- Carries a pool vacuum head over tiles and soft vinyl liners, eight to a head: 480,000 a year.
- Datum: the axle centre, 16 mm above the floor.
- Axle: a 6.0 mm acetal pin, lubricated only by pool water. Slots 1.8 mm wide run through it, along 13.7 mm of the hub's length.
- Fork: arms 21.2 mm apart. Narrow upright pads on them, 5 mm either side of the axle, leave 17.1 mm between them and guide the wheel sideways.
- Room: 23 mm radius from the axle to the plate's edge.
- Worst load: 70 N, from a hard push on the pole.
- It must roll freely after drying in the sun, and must not mark the liner.

The floor distance sets a 32 mm diameter. PP stands pool water, runs on acetal without grease and moulds cheaply, so the wheel is one moulding with no bush.

The 6.3 mm bore gives 0.3 mm of clearance. The hub is 16.4 mm long, so even with the pin's slots facing the load, 70 N presses on it with only 70/(6 x 16.4 - 1.8 x 13.7) = 0.95 MPa, and 0.7 mm of side play remains between the pads. Only the hub reaches them.

A solid wheel would sink and cool slowly. Both faces are therefore cored to a 3 mm web, leaving a rim about 3 mm thick. The tread is 12 mm wide with rounded edges, to be kind to a liner.

The mould parts at the middle of the tread, whose 0.3 mm crown gives it draft. A pin from each half forms the bore. A raised ring between hub and rim takes the gate: at 14.5 mm wide it clears the pads, so the gate mark rubs on nothing.

CAD program (CadQuery, mm):

```python
"""Wheel."""

import cadquery as cq
from math import radians, tan

RIB_DRAFT = 0.5
WHEEL_D, TREAD, TREAD_R, CROWN = 32, 12, 1.6, 0.3
RIM_BORE, RING_D, RING_BORE, RING_WIDTH, HUB_D, HUB_WIDTH = 25.5, 21.5, 17.5, 14.5, 12.5, 16.4
WHEEL_WEB, GROOVE_TAPER, GROOVE_R = 3, 0.15, 0.6
AXLE_HOLE = 6.3

web, shoulder = WHEEL_WEB / 2, WHEEL_D / 2 - CROWN
half = [
    (AXLE_HOLE / 2 + HUB_WIDTH / 2 * tan(radians(RIB_DRAFT)), HUB_WIDTH / 2),
    (HUB_D / 2, HUB_WIDTH / 2),
    (HUB_D / 2 + GROOVE_TAPER, web),
    (RING_BORE / 2 - GROOVE_TAPER, web),
    (RING_BORE / 2, RING_WIDTH / 2),
    (RING_D / 2, RING_WIDTH / 2),
    (RING_D / 2 + GROOVE_TAPER, web),
    (RIM_BORE / 2, web),
    (RIM_BORE / 2 + GROOVE_TAPER, TREAD / 2),
]
outline = (
    cq.Workplane("XY")
    .moveTo(shoulder, -TREAD / 2)
    .threePointArc((WHEEL_D / 2, 0), (shoulder, TREAD / 2))
    .polyline(half[::-1] + [(AXLE_HOLE / 2, 0)] + [(x, -y) for x, y in half], includeCurrent=True)
    .close()
)
section = (
    cq.Sketch()
    .face(outline.val())
    .vertices(">X")
    .fillet(TREAD_R)
    .reset()
    .vertices(cq.selectors.BoxSelector((HUB_D / 2 - 1, -HUB_WIDTH, -1), (RIM_BORE / 2 + 1, HUB_WIDTH, 1)))
    .fillet(GROOVE_R)
    .reset()
)
wheel = cq.Workplane("XZ").placeSketch(section).revolve(360, (0, 0, 0), (0, 1, 0))

result = wheel
```
